Please design the short side member between the two fork pockets of a robot's steel floor frame. The pockets' facing walls are 333 mm apart and 90 mm high; the member is welded between them, under a 5 mm deck. Its outer face borders a pallet bay.

It also holds a photoelectric sensor that looks outward at the pallet's middle block. The sensor has an M18 x 1 thread and is 50 mm long. Its axis lies 208 mm from the front pocket's wall and 45 mm above the floor, and it may not stand out into the bay. Its 4 mm lead leaves toward the inside of the frame, through a rubber grommet. As a worst case, let this one member take the arm's whole tilting moment of 1,100 N m. Two go into each machine, 400 a year.

A 333 mm length of 90 x 90 x 4 mm square tube, sawn square, fills the gap and gives flat faces for the welds. Its section modulus is about 36,600 mm³, so 1,100 N m would stress it to about 30 MPa, even if the other members did nothing.

The sensor sits inside the tube, where pallets can't hit it: its 50 mm fit in the 90 mm depth, flush with the outer face. It screws straight into the outer wall, where 4 mm of steel gives four turns of M18 x 1. That saves a bracket.

The hole in the inner wall is 17 mm, which is also the tapping size for M18 x 1. One drill goes through both walls in a single pass, and only the outer one is tapped. The holes are at half height, where vertical bending puts almost no stress in the tube. They lie 41.5 mm off the middle of the length, where the pallet's block is.

The model, in CadQuery:

```python
"""Middle rail."""

import cadquery as cq

WING_FRONT = 530
RAIL = 90
RAIL_WALL = 4
RAIL_CORNER = 6
FORK_W, FORK_X = 190, (-323, 200)
PALLET = 1100
PALLET_SENSOR_M = 18
PALLET_SENSOR_X = WING_FRONT - PALLET / 2
LEAD_HOLE_D = PALLET_SENSOR_M - 1


def box_tube(w, h, wall, corner, length):
    """Rectangular tube along x, about its middle: w along y, h along z."""
    inside = (
        cq.Workplane("XY")
        .box(length, w - 2 * wall, h - 2 * wall)
        .edges("|X")
        .fillet(corner - wall)
    )
    return cq.Workplane("XY").box(length, w, h).edges("|X").fillet(corner).cut(inside)


FORK_EDGES = [x + side * FORK_W / 2 for x in FORK_X for side in (-1, 1)]
MIDDLE_RAIL_L = FORK_EDGES[2] - FORK_EDGES[1]
MIDDLE_X = FORK_EDGES[1] + MIDDLE_RAIL_L / 2


def base_tube(length, w=RAIL):
    return box_tube(w, RAIL, RAIL_WALL, RAIL_CORNER, length)


def sensor_seats(xs):
    """Tapped for a pallet sensor in the -y wall, with a hole for its lead in the other."""
    points = [(x, 0) for x in xs]
    seats = cq.Workplane("XZ").pushPoints(points).circle(PALLET_SENSOR_M / 2).extrude(RAIL / 2 + 1)
    leads = cq.Workplane("XZ").pushPoints(points).circle(LEAD_HOLE_D / 2).extrude(-(RAIL / 2 + 1))
    return seats.union(leads)


rail = base_tube(MIDDLE_RAIL_L).cut(sensor_seats([PALLET_SENSOR_X - MIDDLE_X]))

result = rail
```
